Please take on the rear shell of the robot waitress's torso, shoulders included. Heights are from the floor, the rest from the body's axis, in mm.

- **Front shell:** meets yours in the plane through the axis. Half widths there: 103 at the waist (894 to 912), 131 at 1,020. From the armpit up both shells run out to the arms; over the shoulders the half widths are 138 at 1,216, 104 at 1,225, 59 at 1,240.
- **Neck:** round, radius 53, ends at 1,258.
- **Arms:** meet the shoulders in upright planes 176 to each side; the armpit is at 1,035. Their outline there lies 38 behind the axis at the armpit, 46 at 1,100 and 50 at 1,150, and its top is at 1,208.
- **Waist:** it stands on the skirt at 894, 82 deep behind, over a ring tapped M5 at 902 high, 45 to each side.
- **Touch screen:** bezel 202 x 152, body 190 x 140 with 7 corners, middle at 1,108. It needs a flat seat, and its spring catches grip behind a 3 mm wall.
- **Buttons, in the middle:** emergency stop for a 22 hole at 935, power for a 19 hole at 985.

Staff press these all day. The tray's load goes elsewhere. 600 a year.

The screen's catches ask for a 3 mm wall, and the shell carries little, so it is ABS sheet, vacuum formed and painted.

A back is curved and the bezel is flat. I raise a panel of 218 x 168 mm whose face stands 82 mm behind the axis, proud of the back by 2 mm at the middle of its lower edge, 13 mm at the middle of its upper edge and some 20 mm at the upper corners. Its edges are rounded by 6 mm, which leaves about 2.5 mm of flat round the bezel. Its sides lean 5 degrees so that it leaves the mould.

The shoulders belong to this shell as far as the arm seams. The hollow between chest and shoulder is filled by a web, because a deep cleft would thin the sheet. The armpit closes with a floor that leans by the 2 degree draft.

The screen's window is routed to 190.6 x 140.6 mm, 0.3 mm of play a side. Holes of 22.5 and 19.5 mm take the buttons, and two of 5.5 mm the waist screws. All are drilled square to the skin in a jig, so the buttons seat flat.

The model, in CadQuery:

```python
"""Torso back."""

import math
import cadquery as cq

WALL = 3  # formed ABS
DRAFT = 2
SEAM = 0.08
WAIST_Z = 894
ARMPIT_Z = 1035
NECK_Z = 1258
NECK_R = 53
RUN_OUT = 30  # the lofts run on past the shells' open ends
WAIST = (103, 85, 82, 2.3, 2.4)
TORSO_ROWS = [(WAIST_Z - RUN_OUT, *WAIST), (912, *WAIST), (942, 106, 88, 82, 2.4, 2.6), (975, 116, 103, 82, 2.6, 2.9), (1020, 131, 131, 80, 2.8, 3.2),
              (1060, 140, 149, 77, 3, 3.3), (1090, 145, 152, 76, 3, 3.3), (1125, 150, 139, 76, 2.9, 3.3), (1165, 155, 108, 74, 2.7, 3.2),
              (1192, 157, 85, 69, 2.5, 2.8), (1206, 154, 74, 65, 2.3, 2.5), (1216, 138, 67, 62, 2.1, 2.2), (1225, 104, 61, 59, 2, 2),
              (1232, 76, 57, 56, 2, 2), (1240, 59, 54, 54, 2, 2), (1251, NECK_R, NECK_R, NECK_R, 2, 2), (NECK_Z + RUN_OUT, NECK_R, NECK_R, NECK_R, 2, 2)]
ARM_X = 176  # seam between the halves of an arm
ARM_ROWS = [(-63, 1150, 50, 1150, 38, 66, 2.2), (-64, 1100, 46, 1100, 38, 52, 2.2), (-61, ARMPIT_Z, 38, ARMPIT_Z, 37, 34, 2.2),
            (-58, 975, 32, 970, 36, 33, 2.2), (-59, 944, 29, 915, 36, 33, 2.2), (-64, 927, 15, 868, 36, 33, 2.2),
            (-76, 918, -30, 846, 36, 33, 2.2), (-98, 914, -88, 847, 36, 31, 2.2), (-160, 912, -160, 857, 35, 26, 2.2),
            (-215, 911, -215, 864, 34, 22, 2.3), (-260, 911, -260, 862, 40, 25, 2.4), (-298, 911, -298, 861, 42, 27, 2.4)]
SHOULDER_RISE, HAND_TIP, HAND_TIP_Z = 59, 54, 890
WEB_X, WEB_Z, WEB_DEPTH = 168, (1044, 1180), 42.5  # fills the cleft of the armpit
PANEL_W, PANEL_H, PANEL_Z, PANEL_Y, PANEL_R, PANEL_DRAFT = 218, 168, 1108, 82, 14, 5  # raised panel on the back
SCREEN_CUT_W = 190
SCREEN_CUT_H = 140
SCREEN_CUT_R = 7
SCREEN_PLAY = 0.6
STOP_Z, STOP_HOLE, BUTTON_Z, BUTTON_HOLE = 935, 22.5, 985, 19.5
WAIST_SCREW_Z = 902
WAIST_SCREW_X = 45
M5 = 5.5


def running(steps):
    """Running totals of the steps, from 0."""
    totals = [0]
    for step in steps:
        totals.append(totals[-1] + step)
    return totals


def step_at(run, s):
    """The index of the step that holds s."""
    return min(sum(r <= s for r in run), len(run) - 1) - 1


def blended(rows, count, sizes):
    """Rows at even steps on curves through the given ones; the first sizes of a row measure the step."""
    steps = [math.dist(a[:sizes], b[:sizes]) for a, b in zip(rows, rows[1:])]
    rates = [[(v - u) / h for u, v in zip(a, b)] for a, b, h in zip(rows, rows[1:], steps)]
    slopes = [rates[0], *([2 * p * q / (p + q) if p * q > 0 else 0 for p, q in zip(a, b)] for a, b in zip(rates, rates[1:])), rates[-1]]
    run, out = running(steps), []
    for i in range(count):
        s = run[-1] * i / (count - 1)
        k = step_at(run, s)
        t, h = (s - run[k]) / steps[k], steps[k]
        out.append([(1 + 2 * t) * (1 - t) ** 2 * a + t * (1 - t) ** 2 * h * p + t * t * (3 - 2 * t) * b + t * t * (t - 1) * h * q
                    for a, b, p, q in zip(rows[k], rows[k + 1], slopes[k], slopes[k + 1])])
    return out


def arch(a, b, depth, fullness, count):
    """Points on half a section from rim a to rim b, depth (a vector) high. Full sections lean in by the draft."""
    half = (b - a).Length / 2
    lean, flat = math.tan(math.radians(DRAFT)) * min(fullness - 2, 1) * depth.Length / half, []
    for k in range(401):
        t = k * math.pi / 400
        rise = math.sin(t) ** (2 / fullness) if 0 < k < 400 else 0
        flat.append((-(1 - lean * rise) * math.copysign(abs(math.cos(t)) ** (2 / fullness), math.cos(t)), rise))
    run = running(math.hypot((q[0] - p[0]) * half ** 0.5, (q[1] - p[1]) * depth.Length ** 0.5) for p, q in zip(flat, flat[1:]))
    points = []
    for k in range(count):
        s = run[-1] * k / (count - 1)
        i = step_at(run, s)
        u, v = (p + (q - p) * ((s - run[i]) / (run[i + 1] - run[i])) for p, q in zip(flat[i], flat[i + 1]))
        points.append((a + b) * 0.5 + (b - a) * (0.5 * u) + depth * v)
    return points


def under_skin(skin, pull, inset, closed):
    """The grid of points that lies inset under a skin; it runs a little past the parting, and past each end that isn't closed."""
    grid = []
    for k, row in enumerate(skin):
        before, after, last = skin[max(k - 1, 0)], skin[min(k + 1, len(skin) - 1)], len(row) - 1
        way = (row[-1] - row[0]).cross(pull).dot(after[0] + after[-1] - before[0] - before[-1])
        inner = [p + (row[min(i + 1, last)] - row[max(i - 1, 0)]).cross(after[i] - before[i]).normalized() * (inset * math.copysign(1, way))
                 for i, p in enumerate(row)]
        for i in (0, -1):
            inner[i] = inner[i] - pull * ((inner[i] - row[i]).dot(pull) + 0.5)
        grid.append(inner)
    for k, near, shut in ((0, 1, closed[0]), (-1, -2, closed[1])):
        out = (skin[k][-1] - skin[k][0]).cross(pull).normalized()
        out = out * math.copysign(1, out.dot(skin[k][0] + skin[k][-1] - skin[near][0] - skin[near][-1]))
        level = skin[k][0].dot(out) + (-inset if shut else 1)
        ways = [out if shut else p - q for p, q in zip(grid[k], grid[near])]
        grid[k] = [p + w * ((level - p.dot(out)) / w.dot(out)) for p, w in zip(grid[k], ways)]
    return grid


def half_body(sections, pull, count, inset=0, closed=(False, False)):
    """A smooth solid on one side of a parting plane, through sections (rim, rim, depth, fullness); with inset, the room inside it."""
    pull = cq.Vector(pull)
    grid = [arch(cq.Vector(a), cq.Vector(b), pull * depth, fullness, count) for a, b, depth, fullness in sections]
    if inset:
        grid = under_skin(grid, pull, inset, closed)
    wires = [cq.Wire.assembleEdges([cq.Edge.makeSpline(row, parameters=list(range(count))), cq.Edge.makeLine(row[-1], row[0])]) for row in grid]
    return cq.Workplane(obj=cq.Solid.makeLoft(wires))


def chest_body(inset=0):
    """The rear half of the chest, with level sections."""
    rows = blended(TORSO_ROWS, 68, 3)
    return half_body([((-w, 0, z), (w, 0, z), depth, fullness) for z, w, _, depth, _, fullness in rows], (0, 1, 0), 21, inset)


def dome(row, reach, middle):
    """Rows that close an end of the arm, from its tip to the row."""
    return [(*(m + (v - m) * f + d * math.sqrt(1 - f * f) for v, m, d in zip(row[:4], middle * 2, reach * 2)), row[4] * f, row[5] * f, 2 + (row[6] - 2) * f)
            for f in (0.2, 0.3, 0.42, 0.55, 0.7, 0.82, 0.92, 0.98)]


def arm_body(inset=0, length=1.0):
    """The inner half of the left arm, from the shoulder over that share of its length."""
    top, tip = ARM_ROWS[0], ARM_ROWS[-1]
    rows = blended([*dome(top, (0, SHOULDER_RISE), (0, top[1])), *ARM_ROWS, *dome(tip, (-HAND_TIP, 0), (tip[0], HAND_TIP_Z))[::-1]], 80, 6)
    sections = [((0, *r[0:2]), (0, *r[2:4]), r[5], r[6]) for r in rows[:round(len(rows) * length)]]
    return half_body(sections, (-1, 0, 0), 13, inset, (True, True))


def beyond(way, at):
    """All that lies that way of a point."""
    return cq.Workplane(cq.Plane(origin=at, normal=way)).rect(4000, 4000).extrude(2000)


def panel_body(inset=0):
    """The raised panel, wider towards its root by the draft."""
    outlines = []
    for d in (0, 38):
        f = (d + inset) * math.tan(math.radians(PANEL_DRAFT))
        outline = cq.Sketch().rect(PANEL_W + 2 * (f - inset), PANEL_H + 2 * (f - inset)).vertices().fillet(PANEL_R + f - inset)
        outlines.append(outline.moved(cq.Location(cq.Vector(0, 0, -d))))
    plane = cq.Plane(origin=(0, PANEL_Y - inset, PANEL_Z), xDir=(1, 0, 0), normal=(0, 1, 0))
    return cq.Workplane(plane).placeSketch(*outlines).loft(ruled=True).faces(">Y").edges().fillet(WALL + 3 - inset)


def torso_body(inset=0):
    """The rear half of the chest with the shoulders as far as the arms' seams, and the raised panel."""
    shoulder = arm_body(inset, 0.38).translate((ARM_X, 0, 0))
    shoulder = shoulder.intersect(beyond((0, -math.tan(math.radians(DRAFT)), 1), (0, 0, ARMPIT_Z + inset)))
    armpit = max(shoulder.faces("<Z").edges().vals(), key=lambda e: e.Length())
    shoulder = shoulder.newObject([armpit]).fillet(WALL + 3 - inset)
    shoulder = shoulder.intersect(beyond((0, 1, 0), (0, -0.5 if inset else 0, 0)))
    web = half_body([((x, 0, WEB_Z[0]), (x, 0, WEB_Z[1]), WEB_DEPTH, 3) for x in (-WEB_X, 0, WEB_X)], (0, 1, 0), 13, inset)
    return chest_body(inset).union(shoulder).union(shoulder.mirror("YZ")).union(web).union(panel_body(inset))


def on_skin(body, x, z):
    """The place where a line from inside a body leaves it to the rear, with z outward."""
    line = cq.Edge.makeLine(cq.Vector(x, 1, z), cq.Vector(x, 200, z))
    point = max(line.intersect(body.val()).Vertices(), key=lambda v: v.Y).Center()
    normal = body.faces(">Y").val().normalAt(point)
    return cq.Plane(origin=point, xDir=cq.Vector(0, 0, 1).cross(normal), normal=normal)


def drill(place, d, depth=10):
    """A tool for a hole square to a skin."""
    return cq.Workplane(place).workplane(offset=-depth).circle(d / 2).extrude(2 * depth)


chest = chest_body()
STOP_AT = cq.Plane(origin=(0, WAIST[2], STOP_Z), xDir=(-1, 0, 0), normal=(0, 1, 0))  # the skin is upright here
BUTTON_AT = on_skin(chest, 0, BUTTON_Z)
WAIST_SCREW_AT = [on_skin(chest, x, WAIST_SCREW_Z) for x in (-WAIST_SCREW_X, WAIST_SCREW_X)]

# Rims square to the axes
room = cq.Workplane("XY", origin=(0, SEAM, WAIST_Z + SEAM)).box(
    2 * (ARM_X - SEAM), 200, NECK_Z - WAIST_Z - 2 * SEAM, centered=(True, False, False))

screen_cut = (
    cq.Workplane("XZ", origin=(0, PANEL_Y - 2 * WALL, PANEL_Z))
    .rect(SCREEN_CUT_W + SCREEN_PLAY, SCREEN_CUT_H + SCREEN_PLAY)
    .extrude(-3 * WALL)
    .edges("|Y")
    .fillet(SCREEN_CUT_R)
)

shell = torso_body().intersect(room).cut(torso_body(WALL)).cut(screen_cut)
for place in WAIST_SCREW_AT:
    shell = shell.cut(drill(place, M5))
shell = shell.cut(drill(STOP_AT, STOP_HOLE))
shell = shell.cut(drill(BUTTON_AT, BUTTON_HOLE))

result = shell
```
